The pilot's camera sits in the nose of a quadcopter between two plates 30 mm apart. It needs a mount that lets the crew set its tilt from level to 35 degrees up and lock it by hand key, with a stop at each end. 400 a year.

Datum is the tilt axis, on the centre line, 14.5 mm above the lower plate. Two columns, 5.5 mm across, stand at x = ±13.25, 8.5 mm ahead of it, and run from plate to plate. The camera is 19 mm wide, though some are 20. It reaches 7 mm behind the axis, and its 18 mm lens reaches 11.5 ahead. Each side has an M2 thread on the axis and another 5.5 mm from it; with the camera level, the second is 5.25 below and 1.65 behind. It weighs 8 g and must not shake loose. Keep its view clear.

The columns can do the fixing: two sleeves, 8 mm across and bored 5.7, slide over them and are trapped between the plates, so the mount needs no screws of its own. I print it upright in PA12, so the bores come out round.

Behind each sleeve stands a 2 mm cheek. A round hole takes the pivot screw. The lower screw runs in an arc slot of 5.5 mm radius, whose ends stop the camera at 0 and 35 degrees; tightening it locks the tilt. All four screws have a nylon patch on the thread, so that they don't shake loose, and a washer under the head to spread the load on the cheek.

For the two camera widths, only a ramped pad of 9 × 13 mm touches a 19 mm body. Round it the cheek is cut back by 0.5 mm, so a 20 mm body can push the pads apart. Each sleeve has a window 18 mm tall towards the camera, so it springs with its cheek. A sill joins the two sides in front and dips in the middle to pass 1 mm under the level lens.

The model, in build123d:

```python
"""Camera mount. Two sleeves on the front columns, joined by a sill, with a cheek behind each for the camera.

The nose points to -y and z is up. The tilt axis lies at y = -80, z = 20.15.
"""

from math import degrees
from build123d import *

BRACE_T = 4
COLUMN_D, COLUMN_L = 5.5, 30
BUTTON_H = 1.65
DECK_Z = BUTTON_H + BRACE_T  # top of the bottom plate: arms and columns stand on it
TOP_Z = DECK_Z + COLUMN_L
M2 = 2
M2_HOLE = 2.2
PLAY = 0.2
EDGE_BREAK = 0.3
SLEEVE_BORE = COLUMN_D + PLAY  # a push fit
NOSE_COLUMN = (13.25, -88.5)
CAMERA_W = 19
CAMERA_AT = (0, -80, DECK_Z + 14.5)
CAMERA_TILT_RANGE = (0, 35)
WIDE_CAMERA_W, SWING_R = 20, 11  # cheeks and sleeves are relieved for the wider body
CHEEK_PAD = (9, 13)  # the ramped pads hold a 19 mm body, and a 20 mm one spreads the thin cheeks
SLEEVE_WINDOW, SLEEVE_WINDOW_BACK = (4.5, 18), 2.7  # each sleeve is open toward the camera, to this far behind its axis, and springs with its cheek
LOCK_R = 5.5  # from the pivot screw to the lock screw, which runs in an arc slot and clamps the tilt
CAMERA_SLEEVE_D = 8
RIB_W, RIB_Y = 4.5, -93
CHEEK_T = 2
CHEEK_EDGE = [(-3.5, -13, 3), (4.5, -6.5, 5), (4.5, 3, 5), (-3.5, 11, 3)]  # y and z from the tilt axis
SILL_Y, SILL_T, SILL_Z, SILL_DIP = -92, 2.5, DECK_Z + 8, 3.5
ON_BASE = (Align.CENTER, Align.CENTER, Align.MIN)


def rounded(corners):
    """The face inside a ring of corners (x, y, radius)."""
    with BuildSketch() as sketch:
        Polygon(*[c[:2] for c in corners], align=None)
        for x, y, r in corners:
            if r:
                fillet(sketch.vertices().sort_by_distance((x, y, 0))[0], r)
    return sketch.sketch


def pair(*points):
    return [(side * x, y) for x, y in points for side in (1, -1)]


def level(z):
    return Plane.XY.offset(z)


def sleeve_bores(columns, z, height):
    """Bores that push over the columns, with a lead-in at the lower end."""
    with BuildPart() as bores:
        with Locations([(x, y, z) for x, y in columns]):
            Cylinder(SLEEVE_BORE / 2, height, align=ON_BASE)
            Cone(SLEEVE_BORE / 2 + EDGE_BREAK, SLEEVE_BORE / 2, EDGE_BREAK, align=ON_BASE)
    return bores.part


(column_x, column_y), (_, pivot_y, pivot_z), inner = NOSE_COLUMN, CAMERA_AT, CAMERA_W / 2
web_y, (low, high), relief = pivot_y + CHEEK_EDGE[0][0], CAMERA_TILT_RANGE, WIDE_CAMERA_W / 2
sweep = high - low - degrees((M2_HOLE - M2) / LOCK_R)
with BuildPart() as part:
    with BuildSketch(level(DECK_Z)):
        with Locations(NOSE_COLUMN):
            Circle(CAMERA_SLEEVE_D / 2)
        add(rounded([(inner, column_y, 0), (inner, SILL_Y, 0), (inner + RIB_W / 2, RIB_Y, 1), (inner + RIB_W, RIB_Y, 1),
                     (inner + RIB_W, column_y, 0)]))
    extrude(amount=COLUMN_L)
    with BuildSketch(Plane.YZ.offset(inner)):
        add(rounded([(column_y, DECK_Z, 0), (web_y, DECK_Z, 0), *[(pivot_y + y, pivot_z + z, r) for y, z, r in CHEEK_EDGE],
                     (web_y, TOP_Z, 0), (column_y, TOP_Z, 0)]))
    cheek = extrude(amount=CHEEK_T)
    with BuildSketch(Plane.YZ):
        with Locations((pivot_y, pivot_z)):
            Circle(SWING_R)
    extrude(amount=relief, mode=Mode.SUBTRACT)
    with BuildSketch(Plane.YZ.offset(relief)):
        with Locations((pivot_y, pivot_z - LOCK_R / 2)):
            RectangleRounded(*CHEEK_PAD, 2)
    add(extrude(amount=inner - relief, taper=45, mode=Mode.PRIVATE) & cheek)
    with BuildSketch(Plane.YZ):
        with Locations((column_y + SLEEVE_WINDOW_BACK, pivot_z)):
            RectangleRounded(*SLEEVE_WINDOW, 2, align=(Align.MAX, Align.CENTER))
    extrude(amount=column_x, mode=Mode.SUBTRACT)
    with BuildSketch(Plane.YZ):
        with BuildLine(mode=Mode.PRIVATE) as track:
            CenterArc((0, 0), LOCK_R, -90 - sweep / 2, sweep)
        with Locations((pivot_y, pivot_z)):
            Circle(M2_HOLE / 2)
            SlotArc(track.edge(), M2_HOLE)
    extrude(amount=inner + CHEEK_T, mode=Mode.SUBTRACT)
    mirror(about=Plane.YZ)
    with BuildSketch(Plane.XZ.offset(-SILL_Y)):
        with BuildLine():
            Polyline((-inner, SILL_Z), (-inner, DECK_Z), (inner, DECK_Z), (inner, SILL_Z))
            ThreePointArc((inner, SILL_Z), (0, SILL_Z - SILL_DIP), (-inner, SILL_Z))
        make_face()
    extrude(amount=SILL_T, dir=(0, 1, 0))
    add(sleeve_bores(pair(NOSE_COLUMN), DECK_Z, COLUMN_L), mode=Mode.SUBTRACT)

result = part.part
```
